Children program a small desk robot to slide this fork under toy pallets and lift them. It bolts to a flat plate by two tapped M3 holes 15 mm apart; take the point midway between them, on the plate's face, as datum. With the arm lowered, the desk lies 28.8 mm below that point. The pallets have a clear opening 45 mm wide and 5 mm high. A load weighs 50 g, with its middle 14 mm ahead of the fork's face. If the fork catches under a shelf, the arm pushes with 5.6 N, perhaps all on one tip. It always stays level. There must be no sharp points. 10,000 are made each year.

The opening is only 5 mm high, so thin sheet suits it: 5052-H32, 1.5 mm thick, with back and tines in one stamping. The tines fold forward in a single stroke.

Their undersides lie 28 mm below the screws, 0.8 mm off the desk, and their tops at 2.3 mm. Three tines, 7 mm wide at a pitch of 15, span 37 mm and leave 4 mm at each side of the opening. They reach about 29 mm ahead of the back, so the load's middle sits halfway along. Each narrows to a rounded tip of 1 mm radius, which finds the opening and doesn't prick.

If one tip takes the whole 5.6 N, the stress at the top of the bend is 5.6 × 29.4 / 2.6 = 63 N/mm², against a yield of about 190. Windows lighten the back, but the strip 2.5 mm high below them is twisted harder, so that case is to be tested. Two rows of five holes let the fork be set higher in 5 mm steps.

CAD program (build123d, mm):

```python
"""Fork. Pierced back with three tines. Origin: on its back face, between the two screws."""

from build123d import *

M3_CLEAR = 3.2
T = 1.5
BEND_R = T
FORK_SCREW_X = 7.5
FORK_HOLE_PITCH = 5
FORK_HOLES = 5
FORK_W, FORK_TOP, FORK_BOTTOM, FORK_EAR_R, FORK_CORNER = 42.5, -1.3, -23.5, 4, 3.5
FORK_WINDOW, FORK_WINDOW_Z = (7, 7.5), (-7.5, -17.2)
TINE_W, TINE_PITCH, TINE_Z, TINE_REACH, TINE_POINT = 7, 15, -28, 30.8, 4.5
SIDES = (1, -1)


def rounded(corners):
    """A face through (x, y, radius) corners."""
    with BuildSketch(mode=Mode.PRIVATE) as face:
        with BuildLine():
            Polyline([c[:2] for c in corners], close=True)
        make_face()
        for x, y, radius in corners:
            if radius:
                fillet(face.vertices().sort_by_distance((x, y, 0))[0], radius)
    return face.sketch if face.face().normal_at().Z > 0 else Sketch([-face.face()])


def bend(plane, corner, toward, start, end):
    """A right-angled bend, drawn on plane about its centre, in the quadrant toward; from start to end along the plane's normal."""
    with BuildPart(mode=Mode.PRIVATE) as arc:
        with BuildSketch(plane.offset(start)):
            with Locations(corner):
                Circle(BEND_R + T)
                Circle(BEND_R, mode=Mode.SUBTRACT)
                Rectangle(2 * T + BEND_R, 2 * T + BEND_R, align=[Align.MIN if s > 0 else Align.MAX for s in toward], mode=Mode.INTERSECT)
        extrude(amount=end - start)
    return arc.part


root_z, root_y, tines = TINE_Z + T + BEND_R, -T - BEND_R, (-TINE_PITCH, 0, TINE_PITCH)
roots = [c for x in tines for c in ((x - TINE_W / 2, FORK_BOTTOM, 0.75), (x - TINE_W / 2, root_z, 0), (x + TINE_W / 2, root_z, 0), (x + TINE_W / 2, FORK_BOTTOM, 0.75))]
with BuildPart() as fork:
    with BuildSketch(Plane.XZ) as back:
        add(rounded([(-FORK_W / 2, FORK_TOP, FORK_CORNER), (-FORK_W / 2, FORK_BOTTOM, 1.9), *roots, (FORK_W / 2, FORK_BOTTOM, 1.9), (FORK_W / 2, FORK_TOP, FORK_CORNER)]))
        with Locations(*[(s * FORK_SCREW_X, 0) for s in SIDES]):
            Circle(FORK_EAR_R)
        fillet([v for v in back.vertices() if abs(v.Y - FORK_TOP) < 0.01 and abs(v.X) < FORK_SCREW_X + FORK_EAR_R], 0.8)
        with Locations(*[(s * FORK_SCREW_X, -k * FORK_HOLE_PITCH) for s in SIDES for k in range(FORK_HOLES)]):
            Circle(M3_CLEAR / 2, mode=Mode.SUBTRACT)
        with Locations(*[(x, z) for x in tines for z in FORK_WINDOW_Z]):
            RectangleRounded(*FORK_WINDOW, 1, mode=Mode.SUBTRACT)
    extrude(amount=T)
    for x in tines:
        add(bend(Plane.YZ, (root_y, root_z), (1, -1), x - TINE_W / 2, x + TINE_W / 2))
    with BuildSketch(Plane.XY.offset(TINE_Z)):
        with Locations(*[(x, 0) for x in tines]):
            add(rounded([(-TINE_W / 2, root_y, 0), (-TINE_W / 2, TINE_POINT - TINE_REACH, 5), (0, -TINE_REACH, 1), (TINE_W / 2, TINE_POINT - TINE_REACH, 5), (TINE_W / 2, root_y, 0)]))
    extrude(amount=T)

result = fork.part
```
